When a robot's waist overruns, a steel dog 24° wide and 6 mm thick runs round a trough and must be caught softly 77° to each side of its middle position. The trough has a Ø110 mm outer wall and on its inner side a Ø95 mm flange that rises 6 mm from the floor; opposite the dog's middle position a fixed land, 11 mm high, closes it between round ends of 5 mm radius centred at ±161° on radius 50 mm. The dog's ring slides 14.5 mm above the floor, each hit brings 16 J and should stay near 2.5 kN, and 1,500 robots a year need this part, which must stay in place without being fixed.

Both directions need a spring, and each can bear on one end of the land. I make them one piece: two legs in the trough, joined by a 3.5 mm bridge over the land. The bridge keeps both legs in place, and the ring above holds the piece down.

Each leg starts at 89°, where the dog's edge arrives after 77°, and its round heel bears on the trough's end. That gives about 70 mm of length. The section is 7 mm wide at the top and 14.5 mm high, or 98 mm² on average. In polyurethane of 60 Shore D it takes the 16 J in about 14 mm: ½ × 2.4 kN × 14 mm = 17 J. Above the flange the leg has room to swell inward.

The curved legs and heels suit injection moulding. The flat top is the parting face, and the sides have 1° of draft.

The model, in build123d:

```python
"""Stop buffer. Two legs that lie in the groove, and a bridge that sits on the land between them.

The groove is the trough; its floor is z = 157, its axis is z, and the dog's middle position is on +x.
"""

import math
from build123d import *

def polar(r, angle, about=(0, 0)):
    return about[0] + r * math.cos(math.radians(angle)), about[1] + r * math.sin(math.radians(angle))


LEDGE_Z = 168
STOP_RING_Z = 171.5
RING_TURN = 77
DOG_HALF = 12
GROOVE_R, GROOVE_W, GROOVE_Z, GROOVE_END, STOP_BUFFER = 50, 10, 157, 161, (95.8, 109.8)


def wedge(half, toward=0):
    return Face(Wire.make_polygon([(0, 0), *[polar(200, toward + a) for a in (-half, 0, half)]]))


bore, outside = STOP_BUFFER
with BuildPart() as buffer:
    with BuildSketch(Plane.XY.offset(STOP_RING_Z)):
        Circle(outside / 2)
        Circle(bore / 2, mode=Mode.SUBTRACT)
        add(wedge(RING_TURN + DOG_HALF), mode=Mode.SUBTRACT)
    extrude(amount=GROOVE_Z - STOP_RING_Z, taper=1)
    with BuildSketch(Plane.XY.offset(GROOVE_Z)):
        add(wedge(180 - GROOVE_END, 180))
    land = extrude(amount=LEDGE_Z - GROOVE_Z, mode=Mode.PRIVATE)
    heel = Solid.make_cone(GROOVE_W / 2 - 0.2, GROOVE_W / 2, LEDGE_Z - GROOVE_Z)
    add(land - [Pos(*polar(GROOVE_R, side * GROOVE_END), GROOVE_Z) * heel for side in (1, -1)], mode=Mode.SUBTRACT)

result = buffer.part
```
